Design the body of a rover's rocker: it joins two wheels to the pivot and keeps their chains in oil. Datum: drive axis at the outer face, y up, z outward.

- Axles at x ±337.5, y −134.7: 64 mm pilots, 174 mm flanges, twelve M5 on a 162 mm circle.
- Chains at z −14.5 (+x arm) and −33.5 (−x arm); wheel sprockets 126 mm across.
- Drive plate outside: M5 at (±66, 31) and (±23, −62), 6 mm dowels at (±72, 45), 70 mm opening.
- Flat cover at z −47, carrying the pivot at y 41. M6 tie bolts at (±41, 64), (±47, 42), (±24, −92) run through to the drive plate.
- Two link plates, 18 mm apart about z −25: M6 at (±52, 83) and (±80, 70).
- Chain adjusters 228 mm along each arm pull on the lower wall with 2.2 kN, each by an M5 screw at z −30 (+x arm) or −18 (−x arm). Two M6, 28 mm apart and 68 mm in from that wall's outer face, clamp each to a seat at z −25 (+x arm) or −13 (−x arm).
- Motor leads with 15 mm plugs cross at y 63, outside the oil.

One wheel may carry 730 N. Dust, stones. Four a year.

One block has to hold bearing seats, pivot and oil, so I mill it from 6061 plate. At four a year a casting would need a pattern and the same machining.

The case is an open tray, 47 mm deep, with a 4 mm floor and 3.5 mm walls. Its ends have a radius of 97 mm, which gives the 174 mm flanges a full seat. Screws through the floor are countersunk from inside, so nothing stands up toward the chains.

Behind the pivot the metal stays solid, so four of the tie bolts clamp metal and not a hollow; the lower two pass through bosses. A walled duct, 66 mm wide, runs through this block and keeps the leads out of the oil. Bosses 8 mm thick back the adjusters' screws, and their clamp screws go into blind holes, so no oil leaks there. On the −x arm these holes end only 1.5 mm short of the outer face, and the point of a 5 mm drill is as long as that and would let the oil out. So I have them drilled short and finished to depth with a flat-ended cutter, which leaves the 1.5 mm whole. Each end has a drain at the bottom and level plugs in its side. An 18 mm ridge on top carries the link plates, and a breather hole through it vents warm air from the highest corner.

The part in CadQuery (millimetres):

```python
"""Chain case."""

import math
import cadquery as cq

AXLE_X, AXLE_Z = 337.5, 254.3
DRIVE_Z = 389
LINK_OUT = 330
CLEAR = {3: 3.4, 4: 4.5, 5: 5.5, 6: 6.6, 8: 9, 10: 10.1}
PITCH = {3: 0.5, 4: 0.7, 5: 0.8, 6: 1, 8: 1.25, 10: 1.5}
SUNK_HEAD = 2.24  # ISO 10642 head, in diameters
CONE_BOLT_R = 81
CONE_BOLTS = 12
CARRIER_HUB_D = 64
CASE_OUT = 308
FLOOR_OUT = 351
ROCKER_OUT = 355
CASE_MID_R, CASE_END_R, CASE_WALL, CROTCH_R = 84, 97, 3.5, 20
BOSS_R, BOSS_INSET, POCKET_R = 5, 5.5, 7
LUG_W, LUG_ROOT_R, HORN_BOLTS = 18, 11, [(52, 83), (80, 70)]
OIL_PLUG_OUT, OIL_PLUG_ANGLES = 315, (40, 14, -25)  # round each end of the case, from the level
CHAIN_OUT = 331
SHOE_X = 228
SHOE_SCREWS = [(-14, 68), (14, 68)]
SLIDE_W = 46
SLIDE_T = 10
SLIDE_ASIDE = 1
PAD_TO, PAD_LONG, PAD_THREAD, DRAW_BOSS_R, DRAW_BOSS_T = 77, (18, 54), 9.5, 20, 8
DRAIN_ANGLE, DRAIN_OUT, DRAIN_BOSS_R, DRAIN_PLUG = -75, 335, 10, (8, 1, 8)  # DIN 906 M8x1
BREATHER_THREAD = (6, 0.75, 7)
VENT_SHARE, VENT_THREAD, VENT_DEEP = 0.4, 9, 24  # the breather's hole in the slope of the horn's ridge
DUCT_W = 66
DUCT_FROM = 43
DUCT_TO = 74
SLOT_Y, SLOT_W, SLOT_H, FLOOR_HOLE_D = 63, 38, 18, 70  # way for the motor leads and their 15 mm plugs
BLOCK_KNEE, BLOCK_CORNER, TIE_BOLTS, TIE_BOSS_R = 14, (55, 32), [(41, 64), (47, 42), (24, -92)], 8
PLATE_SCREWS = [(-66, 31), (66, 31), (-23, -62), (23, -62)]
PLATE_DOWELS = [(-72, 45), (72, 45)]


def polar(r, angle):
    return r * math.cos(math.radians(angle)), r * math.sin(math.radians(angle))


def circle_of(r, count, start=0):
    return [polar(r, start + 360 * k / count) for k in range(count)]


def spot(at, normal):
    """Where a fastener sits in an upright face: its z axis points out of the work."""
    return cq.Plane(at, (0, 0, 1), normal)


def level(z):
    return cq.Workplane("XY", origin=(0, 0, z))


def both_hands(points):
    return [*points, *[(-x, y) for x, y in reversed(points)]]


def placed(frame, x, y, z=0):
    return (frame * cq.Location((x, y, z))).toTuple()[0]


def rounded(points, radii, z, height):
    """A prism with its upright edges rounded."""
    prism = level(z).polyline(points).close().extrude(height)
    for (x, y), r in zip(points, radii):
        if r:
            prism = prism.edges(cq.selectors.NearestToPointSelector((x, y, z + height / 2))).fillet(r)
    return prism


def above(part, z, points):
    """The part, ready for holes that run down from z."""
    return part.copyWorkplane(level(z)).pushPoints(points)


def below(part, z, points):
    """The part, ready for holes that run up from z."""
    plane = cq.Plane((0, 0, z), (1, 0, 0), (0, 0, -1))
    return part.copyWorkplane(cq.Workplane(plane)).pushPoints([(x, -y) for x, y in points])


def bored(part, spots, d, deep):
    for plane in spots:
        part = part.copyWorkplane(cq.Workplane(plane)).hole(d, deep)
    return part


def tapped(part, z, points, m, deep):
    """Blind threads from below, with their core holes running on under the tap."""
    part = below(part, z, points).hole(m, deep)
    return below(part, z, points).hole(m - PITCH[m], deep + 2 * PITCH[m])


def dowelled(part, z, points, d, deep):
    """Blind reamed holes from below, with their drilled pilots running on under the reamer."""
    pilot_r, pilot_deep = d / 2 - 0.1, deep + 0.6
    profile = [(0, 0), (d / 2, 0), (d / 2, deep), (pilot_r, deep), (pilot_r, pilot_deep), (0, pilot_deep + 0.3 * (d - 0.2))]
    tool = cq.Workplane("XZ").polyline(profile).close().revolve(360, (0, 0, 0), (0, 1, 0))
    for x, y in points:
        part = part.cut(tool.translate((x, y, z)))
    return part


ARM = math.hypot(AXLE_X, DRIVE_Z - AXLE_Z)
ARM_DIP = math.degrees(math.atan2(DRIVE_Z - AXLE_Z, AXLE_X))
SLIDE_BACK = -SLIDE_ASIDE - SLIDE_T
ENDS = (1, -1)
TAPER = math.degrees(math.asin((CASE_END_R - CASE_MID_R) / ARM))
AXLE_SEATS = both_hands([(AXLE_X, AXLE_Z - DRIVE_Z)])
CONE_BOLT_AT = [(end * AXLE_X + x, AXLE_Z - DRIVE_Z + y)
                for end in ENDS for x, y in circle_of(CONE_BOLT_R, CONE_BOLTS, -end * ARM_DIP)]
SHOE_SEATS = [cq.Location((0, 0, 0), (0, 0, 1), -end * (ARM_DIP + TAPER)) * cq.Location((end * SHOE_X, -CASE_MID_R, 0)) for end in ENDS]
PADS_OUT = (CHAIN_OUT - SLIDE_ASIDE, CHAIN_OUT - SLIDE_BACK)  # each slide runs in the plane of the other arm's chain
PADS = [seat * cq.Location((0, 0, z - ROCKER_OUT)) for seat, z in zip(SHOE_SEATS, PADS_OUT)]
DRAW_SPOTS = [spot(placed(pad, 0, 0, -SLIDE_T / 2), (*polar(1, -90 - end * (ARM_DIP + TAPER)), 0)) for pad, end in zip(PADS, ENDS)]
OIL_SPOTS = [spot((end * (AXLE_X + x), AXLE_Z - DRIVE_Z + y, OIL_PLUG_OUT - ROCKER_OUT), (end * x, y, 0))
             for end in ENDS for x, y in (polar(CASE_END_R, angle) for angle in OIL_PLUG_ANGLES)]
CASE_DEEP, CASE_FLOOR = ROCKER_OUT - CASE_OUT, ROCKER_OUT - FLOOR_OUT
LUG_FROM = LINK_OUT - LUG_W / 2 - ROCKER_OUT
HORN_BOLT_AT = both_hands(HORN_BOLTS)
RIDGE_SLOPE = [(HORN_BOLTS[1][0] + 9, HORN_BOLTS[1][1] + 5), (HORN_BOLTS[0][0] - 7, HORN_BOLTS[0][1] + 11)]


def on_flank(side, share, inset):
    """A point along the upper (1) or lower (-1) flank of the +x arm."""
    angle = side * (90 + TAPER) - ARM_DIP
    ax, ay = polar(CASE_MID_R - inset, angle)
    bx, by = polar(CASE_END_R - inset, angle)
    return ax + (AXLE_X + bx - ax) * share, ay + (AXLE_Z - DRIVE_Z + by - ay) * share


def on_end(angle, inset):
    x, y = polar(CASE_END_R - inset, angle - ARM_DIP)
    return AXLE_X + x, AXLE_Z - DRIVE_Z + y


def on_ridge(share):
    """A seat up the slope of the horn's ridge, midway between the cheeks."""
    (x0, y0), (x1, y1) = RIDGE_SLOPE
    return spot((x0 + (x1 - x0) * share, y0 + (y1 - y0) * share, LUG_FROM + LUG_W / 2), (y1 - y0, x0 - x1, 0))


COVER_SCREWS = both_hands([on_flank(1, s, BOSS_INSET) for s in (0.26, 0.5, 0.75)] + [on_end(a, BOSS_INSET) for a in (75, 25, -25, DRAIN_ANGLE)]
                          + [on_flank(-1, s, BOSS_INSET) for s in (0.75, 0.45)])
TIE_BOLT_AT = both_hands(TIE_BOLTS)
DRAIN_DEEP = BOSS_INSET + BOSS_R
DRAIN_SPOTS = [spot((*at, DRAIN_OUT - ROCKER_OUT), (*way, 0))
               for at, way in zip(both_hands([on_end(DRAIN_ANGLE, 0)]), both_hands([polar(1, DRAIN_ANGLE - ARM_DIP)]))]
VENT_SPOTS = [on_ridge(VENT_SHARE)]
COVER_DOWELS = both_hands([on_flank(-1, 0.31, BOSS_INSET)])
COVER_THREAD, DOWEL_DEEP = 8, 8


def rocker_outline(z, inset=0):
    (x0, y0), (x1, y1), (x2, y2) = on_flank(1, 0, inset), on_flank(1, 1, inset), on_flank(-1, 1, inset)
    tip_x, tip_y = on_end(0, inset)
    r, lean = CROTCH_R + inset, math.radians(ARM_DIP + TAPER)
    crotch_y = -(CASE_MID_R - inset + r) / math.cos(lean)  # centre of the crotch's rounding
    x3, y3 = r * math.sin(lean), crotch_y + r * math.cos(lean)
    return (
        level(z)
        .moveTo(-x0, y0)
        .threePointArc((0, CASE_MID_R - inset), (x0, y0))
        .lineTo(x1, y1)
        .threePointArc((tip_x, tip_y), (x2, y2))
        .lineTo(x3, y3)
        .threePointArc((0, crotch_y + r), (-x3, y3))
        .lineTo(-x2, y2)
        .threePointArc((-tip_x, tip_y), (-x1, y1))
        .close()
    )


def pivot_block(z, height):
    """Solid metal behind the trunnion, above the chains; it runs into the case's upper wall, and the duct passes through it."""
    half, (x0, y0), (x1, y1) = BLOCK_CORNER[0], on_flank(1, 0, CASE_WALL), on_flank(1, 0.13, CASE_WALL)
    side = [(BLOCK_KNEE, DUCT_FROM - CASE_WALL), BLOCK_CORNER, (half, y0 + (half - x0) * (y1 - y0) / (x1 - x0)), (x1, y1), (x1, CASE_MID_R)]
    radii = [POCKET_R, TIE_BOSS_R, POCKET_R, 0, 0]
    return rounded(both_hands(side), radii + radii[::-1], z, height)


def case_pocket():
    z = -CASE_FLOOR - CASE_DEEP
    wide = [*[(placed(seat, 0, DRAW_BOSS_T - DRAW_BOSS_R)[:2], DRAW_BOSS_R) for seat in SHOE_SEATS],
            *[(at, TIE_BOSS_R) for at in both_hands(TIE_BOLTS[-1:])],
            *[(at, DRAIN_BOSS_R) for at in both_hands([on_end(DRAIN_ANGLE, DRAIN_DEEP - DRAIN_BOSS_R)])]]
    bosses = wide + [(at, BOSS_R) for at in COVER_SCREWS + COVER_DOWELS if all(math.dist(at, centre) > r for centre, r in wide)]
    wall = rocker_outline(z, CASE_WALL).val()

    def boss_meets_wall(edge):
        centre = edge.Center()
        on_boss = min(math.dist((centre.x, centre.y), at) - r for at, r in bosses) < 0.01
        return on_boss and edge.distance(wall) < 0.01

    pocket = rocker_outline(z, CASE_WALL).extrude(CASE_DEEP)
    for at, r in bosses:
        pocket = pocket.cut(level(z).pushPoints([at]).circle(r).extrude(CASE_DEEP))
    tie_x, tie_y = TIE_BOLTS[-1]
    pocket = pocket.cut(level(z).center(0, tie_y).slot2D(2 * tie_x + 2 * TIE_BOSS_R, 2 * TIE_BOSS_R).extrude(CASE_DEEP))
    pocket = pocket.edges("|Z").filter(boss_meets_wall).fillet(POCKET_R)
    duct = (
        level(z)
        .center(0, (DUCT_FROM + DUCT_TO) / 2)
        .rect(DUCT_W, DUCT_TO - DUCT_FROM)
        .extrude(CASE_DEEP)
        .edges("|Z")
        .fillet(POCKET_R)
    )
    return pocket.cut(pivot_block(z, CASE_DEEP)).union(duct)


def horn_ridge():
    x1, y1 = HORN_BOLTS[1]
    right, left = (cq.selectors.NearestToPointSelector((end * (x1 + 14), y1 - 18, LUG_FROM + LUG_W / 2)) for end in ENDS)
    return (
        rocker_outline(LUG_FROM)
        .extrude(LUG_W)
        .union(rounded(both_hands([(x1 + 16, y1 - 26), *RIDGE_SLOPE]), [0, 6, 6, 6, 6, 0], LUG_FROM, LUG_W))
        .edges("|Z")
        .edges(right + left)
        .fillet(LUG_ROOT_R)
    )


def make_chain_case():
    """A duct takes the motor leads across it, walled off from chains and oil. The screws in its floor lie flush.
    Each end holds 0.3 l of oil up to its lowest side plug, and has a drain at the bottom. The shoe screws' holes are blind;
    on the -x arm they are drilled short and milled flat to depth, as a drill's point would reach the outer face.
    The chain room breathes from its highest corner, through the horn's ridge."""
    vent, fine, _ = BREATHER_THREAD
    case = rocker_outline(-CASE_DEEP).extrude(CASE_DEEP).union(horn_ridge()).cut(case_pocket())
    for pad, long, pad_out in zip(PADS, PAD_LONG, PADS_OUT):
        case = case.union(
            cq.Workplane(cq.Plane(pad))
            .center(0, PAD_TO - long / 2)
            .rect(SLIDE_W, long)
            .extrude(FLOOR_OUT - pad_out)
            .edges("|Z")
            .fillet(4)
        )
    case = case.cut(
        level(-CASE_FLOOR)
        .circle(FLOOR_HOLE_D / 2)
        .moveTo(0, SLOT_Y)
        .slot2D(SLOT_W, SLOT_H)
        .pushPoints(AXLE_SEATS)
        .circle(CARRIER_HUB_D / 2)
        .extrude(CASE_FLOOR)
    )
    case = below(case, -CASE_FLOOR, CONE_BOLT_AT + PLATE_SCREWS).cskHole(CLEAR[5], SUNK_HEAD * 5, 90, CASE_FLOOR)
    case = above(case, 0, PLATE_DOWELS).hole(6, CASE_FLOOR)
    for pad, pad_out in zip(PADS, PADS_OUT):
        case = tapped(case, pad_out - ROCKER_OUT, [placed(pad, x, y)[:2] for x, y in SHOE_SCREWS], 6, PAD_THREAD)
    case = bored(case, DRAW_SPOTS, CLEAR[5], DRAW_BOSS_T + 1)
    case = bored(case, OIL_SPOTS, 4, CASE_WALL + 1)
    case = bored(case, DRAIN_SPOTS, DRAIN_PLUG[0], DRAIN_DEEP + 1)
    case = bored(case, VENT_SPOTS, vent, VENT_THREAD)
    case = bored(case, VENT_SPOTS, vent - fine, VENT_DEEP)
    case = above(case, 0, TIE_BOLT_AT).hole(CLEAR[6], CASE_DEEP)
    case = above(case, LUG_FROM + LUG_W, HORN_BOLT_AT).hole(CLEAR[6], LUG_W)
    case = tapped(case, -CASE_DEEP, COVER_SCREWS, 4, COVER_THREAD)
    return dowelled(case, -CASE_DEEP, COVER_DOWELS, 4, DOWEL_DEEP)


result = make_chain_case()
```
